A wheelchair ramp that pulls out from under a vehicle needs its last piece, between the deck's end and the road. The deck is aluminium, 840 mm wide and 14 mm thick, and stops 70 mm short of the ramp's tip; 6 mm kerbs run along both sides to the tip. Wheels must pass from road to deck without a bump. The ramp is also drawn out by hand here, with up to 100 N and perhaps in gloves, and nothing may stand above the deck or below its underside when it is stowed. The ramp is rated for 300 kg; allow a quarter of that on one wheel, spread over 100 mm. It scrapes on wet paving. 400 are needed each year.

A flat plate laid at a slope does the job without any bend. I take 5052 aluminium, which welds to the deck and kerbs and stands the wet uncoated, 840 x 70 x 4 mm. Fixed flush with the deck's top and sloping down 8 degrees, it ends with its underside level with the deck's, so the edge that a wheel meets is 4 mm high.

One wheel with 736 N in the middle of the 70 mm gives 736 x 70 / 4 = 12.9 N m. Over a 100 mm width of 4 mm plate that is 48 MPa.

The pull is a slot in the middle, 120 x 28 mm with 12 mm corners, wide enough for four gloved fingers. It adds nothing that could stand proud, and a 150 mm castor dips only 1.3 mm as it crosses. The 21 mm strip between slot and deck then sees at most 736 x 21 = 15.5 N m, or 58 MPa. The 21 mm strip on the road side is the weaker one. With its tip on the road and the wheel on the slot's edge, the same 15.5 N m twists it, half at each end of the slot: 7.7 N m on a section of 21 x 4 mm is about 79 MPa in shear. 5052-H32 yields in shear at about 92 MPa, so the strip holds while the road bears the tip, but with little to spare. The laser cuts outline and slot together. All edges are then broken 0.3 mm by brushing, because hands go there.

The model, in FreeCAD:

```python
"""Toe plate, drawn flat, with x from the deck's end to the ramp's tip. Fitted, it slopes from the deck, which is four planks side by side, to the road; the ramp is pulled by its slot."""

import FreeCAD as App
import Part
from FreeCAD import Vector

EDGE_BREAK = 0.3  # on both faces of cut sheet that a hand meets; brushed after cutting
RAMP_REACH = 1200
PLANKS = 4
PLANK_W = 210
PLANK_END = 1130
RAMP_HALF = PLANK_W * PLANKS / 2
TOE_T = 4
HAND_SLOT = (120, 28)


def is_upright(edge):
    """True for the edges that run through the sheet's thickness."""
    return abs(edge.CenterOfMass.z - TOE_T / 2) < 0.001


length, (across_it, along_it) = RAMP_REACH - PLANK_END, HAND_SLOT

plate = Part.makeBox(length, 2 * RAMP_HALF, TOE_T, Vector(0, -RAMP_HALF, 0))
slot = Part.makeBox(along_it, across_it, TOE_T, Vector((length - along_it) / 2, -across_it / 2, 0))
slot = slot.makeFillet(12, [e for e in slot.Edges if is_upright(e)])

part = plate.cut(slot)
part = part.makeChamfer(EDGE_BREAK, [e for e in part.Edges if not is_upright(e)])

result = part
Part.show(result)
```
